A hoist lifts a wafer carrier by a block on top of this plate, pulling with up to 180 N. In mm from the carrier's middle plane (x) and front (y), the block has M4 screws at (±30,70), (±30,130), reaching 5.3 into the plate, and 4 mm dowels standing 3 out at (±30,100); underneath are two acetal walls, with inner faces through (±69,0), (±66,19), (±66,115), (±40,141), (±40,190), but rounded to a radius of 25 at (±66,115), outer faces through (±84,0), (±84,19), (±95,30), (±95,130), (±55,170), (±55,190), but rounded to a radius of 10 at (±84,19) and (±55,170), M4 threads at (±82,30), (±82,80), (±82,130), (±47.5,180) and 4 mm dowel holes at (±82,100) and 4 mm dowel slots, 5.5 long in y, at (±77,10). Blocks 6 by 44 at (±63,48.5) have M3 threads 14 to either side in y, and 4 mm guide pins hang at (±81,48.5); 200 plates a year are washed, work at 15 to 60 °C and drain static from the walls.

The pull passes from the block's screws at x = ±30 to the walls' at x = ±82, so the plate bends between them. I make it 8 mm thick in 6061-T6. A 2 mm recess underneath saves about 85 g and leaves 6 mm, more than the screws reach. Across the screw holes, 90 N × 52 mm on 178 × 6 mm gives about 4 MPa.

It is milled from plate on both sides. Rebates 3 mm deep take the walls; they and the threads are left bare when the rest is anodised, for static. Pockets with rounded ends, which suit the cutter, take the two small blocks.

Wall screws pass through 5 mm holes, so that the acetal can grow, and their heads sink 2.5 mm. The guide pins are pressed into reamed holes right through the plate. The block's dowels enter 4.1 mm holes, 4 mm deep, which forgive small errors in their spacing. The upper edge has a 2 mm chamfer.

The model, in FreeCAD:

```python
"""Top plate. Built lying on its upper face, so that z runs down from there.

The flange is the block on top; the keepers are the two small blocks underneath.
"""

import FreeCAD as App
import Part
from FreeCAD import Vector

AXIS_Y = 100  # axis of the wafers and the flange
DEPTH = 190
MOUTH_X, NOSE_X, SIDE_X, REAR_X = 69, 84, 95, 40
RIB_X = 66  # behind the front, walls and keepers stand 3 further in
FLARE_Y = 19
TURN_Y = 115
TURN_R = 25
LEG_X, BACK_Y, OUTER_R = 55, 130, 10  # outside of the rear
MOUTH, THROAT = (MOUTH_X, 0), (RIB_X, FLARE_Y)
TURN, KNEE = (RIB_X, TURN_Y), (REAR_X, TURN_Y + RIB_X - REAR_X)
INNER = [MOUTH, THROAT, TURN, KNEE, (REAR_X, DEPTH)]
OUTER = [(NOSE_X, 0), (NOSE_X, FLARE_Y), (SIDE_X, FLARE_Y + SIDE_X - NOSE_X),
         (SIDE_X, BACK_Y), (LEG_X, BACK_Y + SIDE_X - LEG_X), (LEG_X, DEPTH)]
PLATE_T, SEAT_T, CORNER_R, EDGE, TOP_EDGE = 8, 5, 3.5, 0.5, 2
REBATE_PLAY = 0.3
RECESS_X, RECESS_TURN_Y, RECESS_REAR_X, RECESS_RIM, RECESS_DEPTH = 57, 108, 29, 11, 2
LOCK_Y = 48.5
KEEPER_L = 44
KEEPER_T = 6
PLAY = 0.2
PIN_X = 81
WALL_SCREWS = [(82, 30), (82, 80), (82, 130), (47.5, 180)]
WALL_DOWELS = [(82, AXIS_Y), (77, 10)]
WALL_CLEAR = 5
KEEPER_SCREW_GAP = 28
DOWEL_D = 4
DOWEL_VENT = 2.5
PLATE_HOLE = 4
DOWEL_PRESS = DOWEL_D - 0.02
FLANGE_SLIP = DOWEL_D + 0.1  # takes up the error in the spacing of two dowels
FLANGE_SCREW_GAP = 60
M3_CLEAR = 3.4
M3_BORE = 6.5
M4 = 4
M4_BORE = 8.5
BUTTON_SINK = 2.5
KEEPER_X = RIB_X - KEEPER_T / 2
GUIDE_PINS = [(s * PIN_X, LOCK_Y) for s in (1, -1)]
KEEPER_SCREWS = [(KEEPER_X, LOCK_Y + s * KEEPER_SCREW_GAP / 2) for s in (-1, 1)]
FLANGE_SCREWS = [(s * FLANGE_SCREW_GAP / 2, AXIS_Y + t * FLANGE_SCREW_GAP / 2) for s in (-1, 1) for t in (-1, 1)]
FLANGE_DOWELS = [(s * FLANGE_SCREW_GAP / 2, AXIS_Y) for s in (-1, 1)]


def both_sides(points):
    """The points of the right side, then their mirror images on the way back."""
    return points + [(-x, y) for x, y in reversed(points)]


def corners(solid, points):
    """The upright edges at these points."""
    return [e for e in solid.Edges
            if any(abs(e.CenterOfMass.x - x) < 1 and abs(e.CenterOfMass.y - y) < 1 for x, y in points)]


def prism(points, z, height):
    wire = Part.makePolygon([Vector(x, y, z) for x, y in points + points[:1]])
    return Part.Face(wire).extrude(Vector(0, 0, height))


def holes(points, diameter, z, height):
    return [Part.makeCylinder(diameter / 2, height, Vector(x, y, z)) for x, y in points]


def end_plate(outer_edge):
    """The plate with its outer face at z = 0, and rebates and holes for walls and keepers."""
    plate = prism(both_sides(OUTER), 0, SEAT_T)
    plate = plate.makeFillet(OUTER_R, corners(plate, both_sides([OUTER[1], OUTER[4]])))
    plate = plate.makeChamfer(outer_edge, [e for e in plate.Edges if e.CenterOfMass.z < 0.01])

    land_t = PLATE_T - SEAT_T
    land = prism(both_sides([(x - REBATE_PLAY, y) for x, y in INNER]), SEAT_T, land_t)
    land = land.makeFillet(TURN_R, corners(land, both_sides([TURN])))
    # relief for the wall's sharp corner
    relief = Part.makeCylinder(CORNER_R, land_t, Vector(REAR_X + CORNER_R - 1, KNEE[1] + 1, SEAT_T))
    # the pocket's round ends run past the keeper
    width, length = 2 * (KEEPER_T + PLAY), KEEPER_L + 2 * CORNER_R
    pocket = Part.makeBox(width, length, land_t, Vector(RIB_X - width / 2, LOCK_Y - length / 2, SEAT_T))
    pocket = pocket.makeFillet(CORNER_R, [e for e in pocket.Edges if e.BoundBox.ZLength > land_t / 2])
    cutters = [relief, pocket]
    land = land.cut(cutters + [c.mirror(Vector(0, 0, 0), Vector(1, 0, 0)) for c in cutters])

    plate = plate.fuse(land).removeSplitter()
    plate = plate.makeChamfer(EDGE, [e for e in plate.Edges if e.CenterOfMass.z > PLATE_T - 0.01])

    return plate.cut(
        holes(both_sides(WALL_SCREWS), WALL_CLEAR, 0, PLATE_T)
        + holes(both_sides(WALL_SCREWS), M4_BORE, 0, BUTTON_SINK)
        + holes(both_sides(KEEPER_SCREWS), M3_CLEAR, 0, PLATE_T)
        + holes(both_sides(KEEPER_SCREWS), M3_BORE, 0, BUTTON_SINK)
        + holes(both_sides(WALL_DOWELS), DOWEL_VENT, 0, SEAT_T)
        + holes(both_sides(WALL_DOWELS), DOWEL_PRESS, SEAT_T - PLATE_HOLE, PLATE_HOLE))


side = [(RECESS_X, RECESS_RIM), (RECESS_X, RECESS_TURN_Y),
        (RECESS_REAR_X, RECESS_TURN_Y + RECESS_X - RECESS_REAR_X), (RECESS_REAR_X, DEPTH - RECESS_RIM)]
recess = prism(both_sides(side), PLATE_T - RECESS_DEPTH, RECESS_DEPTH)
recess = recess.makeFillet(CORNER_R, corners(recess, both_sides(side)))

plate = end_plate(TOP_EDGE).cut(recess)
plate = plate.cut(
    holes(GUIDE_PINS, DOWEL_PRESS, 0, PLATE_T)
    + holes(FLANGE_SCREWS, M4, 0, PLATE_T)
    + holes(FLANGE_DOWELS, FLANGE_SLIP, 0, PLATE_HOLE))

result = plate
Part.show(result)
```
